Three planet gears roll inside this fixed gear, which is also the middle of a gearbox body. The planets have 48 teeth of module 0.5, 20° pressure angle and a profile shift of -0.4. They are 9.4 mm wide, run on a 15 mm radius and each push with up to 222 N. Measured from the rear joint face, the planets' middle is at 8.75 mm and the front joint face at 17.5 mm. At each joint a neighbour enters with a spigot 55.5 mm across and 2.5 mm long, and the front joint carries 20 N m, the motor's 2 N m included. Four M3 screws pass through on a 61 mm circle, 31° from the flats' axes. Four M5 screw heads, 8.5 mm across, must pass along the outside on a 70 mm circle at 45°. The outside may fill a 60 mm square. Production is 6,000 a year.

The planets' orbit and tooth count fix the ring at 2 x 15 / 0.5 + 48 = 108 teeth.

The material is 42CrMo4, turned from tube, milled outside and broached. Nitriding then hardens the flanks without a quench, which suits a ring with walls this thin.

For the broach, the teeth run straight through. The recess at each end is 55.5 mm across, wider than the 54.85 mm roots, and 3 mm deep. The tooth ends are chamfered so that the planets find the mesh.

The outline is a 60 mm square with its corners turned to 70 mm and a 10 mm flute in each for the M5 heads. That leaves 2.6 mm outside the roots at the flats, and metal beside the flutes for the M3 holes. The thinnest web lies between a screw hole and the recess: 1.05 mm, and 0.75 mm at the recess's chamfered mouth.

CAD program (FreeCAD, mm):

```python
"""Ring gear. The fixed gear, and the middle of the body. A recess at each end takes a spigot."""

import math
import FreeCAD as App
import Part
from FreeCAD import Vector

M3_CLEAR = 3.4
BREAK = 0.3
SQUARE = 60
BOLTS = 4
DIAGONAL = 45
BOLT_CIRCLE = 70
MODULE = 0.5
PRESSURE = math.radians(20)
SUN_TEETH = 12
PLANET_TEETH = 48
SHIFT = 0.4
RING_THINNING = 0.01
RING_TEETH = SUN_TEETH + 2 * PLANET_TEETH
RING_BORE, RING_ROOT = 52.8, MODULE * (RING_TEETH + 2.5 - 2 * SHIFT)
TOOTH_LEAD = 0.8
BODY_D = 70
FLUTE_D = 10
BODY_CIRCLE = 61
BODY_TURN = 31
SPIGOT_D = 55.5
RING_L = 17.5
RING_RECESS = 3


def chamfered(corners):
    """Corners (diameter, z) or (diameter, z, chamfer) of a turned outline, as points on the XZ plane."""
    spots, points = [Vector(d / 2, 0, z) for d, z, *_ in corners], []
    for k, (spot, corner) in enumerate(zip(spots, corners)):
        sides = spots[k - 1], spots[(k + 1) % len(spots)]
        points += [spot + (side - spot).normalize() * corner[2] for side in sides] if corner[2:] else [spot]
    return points


def turned(*corners):
    """A half section, revolved about z."""
    points = chamfered(corners)
    section = Part.Face(Part.makePolygon(points + points[:1]))
    return section.revolve(Vector(0, 0, 0), Vector(0, 0, 1), 360)


def polar(radius, angle):
    return Vector(radius * math.cos(angle), radius * math.sin(angle), 0)


def toothed(teeth, shift, inside, outside, thinning, root):
    """A gear's outline, its first tooth on +x: involute between two diameters, and rounded down to the root."""
    base = MODULE * teeth / 2 * math.cos(PRESSURE)
    half = (math.pi / 2 + 2 * shift * math.tan(PRESSURE) - thinning / MODULE) / teeth + math.tan(PRESSURE) - PRESSURE
    low, high = (math.sqrt((d / 2 / base) ** 2 - 1) for d in (inside, outside))
    flank = [(base * math.hypot(1, roll), half - roll + math.atan(roll)) for roll in (low + (high - low) * k / 4 for k in range(5))]
    pitch = math.tau / teeth
    edges = []
    for at in (k * pitch for k in range(teeth)):
        up, down = [polar(r, at - a) for r, a in flank], [polar(r, at + a) for r, a in flank]
        rising, falling = Part.BSplineCurve(), Part.BSplineCurve()
        rising.interpolate(up)
        falling.interpolate(down[::-1])
        tip = Part.Arc(up[-1], polar(outside / 2, at), down[-1])
        valley = Part.Arc(down[0], polar(root / 2, at + pitch / 2), polar(inside / 2, at + pitch - flank[0][1]))
        edges += [curve.toShape() for curve in (rising, tip, falling, valley)]
    return Part.Face(Part.Wire(edges))


def ring_gaps():
    return toothed(RING_TEETH, -SHIFT, RING_BORE, RING_ROOT, -RING_THINNING, RING_BORE)


def bolt_cylinders(diameter, circle, turn, z, length):
    """Upright cylinders, evenly spaced on a circle, the first at an angle of turn."""
    cylinder = Part.makeCylinder(diameter / 2, length, Vector(circle / 2, 0, z))
    return [cylinder.rotated(Vector(0, 0, 0), Vector(0, 0, 1), turn + k * 360 / BOLTS) for k in range(BOLTS)]


def body_section(z, length):
    """A length of the body from z up: square, its corners turned off and fluted."""
    body = Part.makeBox(SQUARE, SQUARE, length, Vector(-SQUARE / 2, -SQUARE / 2, z))
    body = body.common(Part.makeCylinder(BODY_D / 2, length, Vector(0, 0, z)))
    return body.cut(bolt_cylinders(FLUTE_D, BOLT_CIRCLE, DIAGONAL, z, length))


end = [(0, 0), (SPIGOT_D + 2 * BREAK, 0), (SPIGOT_D, BREAK), (SPIGOT_D, RING_RECESS), (RING_BORE - 1, RING_RECESS, TOOTH_LEAD + 0.5)]
ring = body_section(0, RING_L)
ring = ring.cut(turned(*end, *[(d, RING_L - z, *edge) for d, z, *edge in end[::-1]]))
ring = ring.cut(bolt_cylinders(M3_CLEAR, BODY_CIRCLE, BODY_TURN, 0, RING_L))
ring = ring.cut(ring_gaps().extrude(Vector(0, 0, RING_L)))

result = ring
Part.show(result)
```
